Rain must stay out of the battery box of an outdoor site machine, yet one person has to take its lid off by hand without tools. The box measures 357 x 750 mm outside. Its rim is the top edge of the 357 mm faces, whose upper corners are rounded to 3 mm; the 750 mm faces end 2 mm lower. From the rim downwards there are vent slots for charging gas in one 750 mm face, with upper edges at 26 mm, an M6 nut in the middle of each 750 mm face at 38 mm, and a screw head in the middle of each 357 mm face, with its top at 30 mm. A tray with a 2 kg remote control is carried on top, and 60 lids are needed a year.

The lid has to overlap the rim to shed rain, but stay above the vents. I fold it from 2 mm S235 sheet as a shallow pan, 362 x 759 outside. Its skirt is 24 deep, of which 22 hangs below the rim, so it ends 4 above the vent slots and 8 above the screw heads.

Play is 0.5 at each 750 mm face, where the knobs pull, and 2.5 at each short end, which makes the lid easy to drop on.

In the middle of both long sides the skirt runs down as a tongue, 36 wide, with a 6.6 hole at the height of the M6 nut. A hand knob through each tongue holds the lid. The flanges stop 5 short of the corners, so all four bend on a plain press brake without tearing, and the corners need no welding.

The model, in CadQuery:

```python
"""Box lid, drawn upside down: z = 0 is its outer top face, the box's rim lies at z = 2, and the skirt rises toward +z. y runs along the 750 mm faces."""

import cadquery as cq

CLEAR = {4: 4.5, 5: 5.5, 6: 6.6, 8: 9, 10: 11, 12: 13.5, 16: 17.5}
END_PLAY = 0.5
BOX_X = (1152, 1509)
BOX_HALF = 375
BOX_TOP = 718
LID_T = 2
BOX_L = BOX_X[1] - BOX_X[0]
HASP_Z = 680


def folded(plane, half, high, t, r):
    """The section of a sheet with a flange at each end, bent at inside radius r."""
    return (
        cq.Workplane(plane)
        .moveTo(-half, high)
        .lineTo(-half, r + t)
        .tangentArcPoint((r + t, -r - t))
        .lineTo(half - r - t, 0)
        .tangentArcPoint((r + t, r + t))
        .lineTo(half, high)
        .lineTo(half - t, high)
        .lineTo(half - t, r + t)
        .tangentArcPoint((-r, -r))
        .lineTo(-half + r + t, t)
        .tangentArcPoint((-r, r))
        .lineTo(-half + t, high)
        .close()
    )


def pan(length, width, high):
    """A tray with four flanges and relieved corners, open upward."""
    along_y = folded("XZ", length / 2, high, LID_T, LID_T).extrude(width / 2 - 2.5 * LID_T, both=True)
    along_x = folded("YZ", width / 2, high, LID_T, LID_T).extrude(length / 2 - 2.5 * LID_T, both=True)
    return along_y.union(along_x)


half, skirt, hasp = BOX_L / 2 + END_PLAY + LID_T, 24, BOX_TOP + LID_T - HASP_Z
lid = pan(2 * half, 2 * (BOX_HALF + END_PLAY + 2 * LID_T), skirt)
for x in (-half, half - LID_T):
    ear = (
        cq.Workplane("YZ", origin=(x, 0, 0))
        .center(0, (skirt + hasp + 18) / 2)
        .rect(2 * 18, hasp + 18 - skirt)
        .extrude(LID_T)
        .edges("|X and >Z")
        .fillet(12)
    )
    lid = lid.union(ear)
lid = lid.cut(cq.Workplane("YZ").center(0, hasp).circle(CLEAR[6] / 2).extrude(half + 1, both=True))

result = lid
```
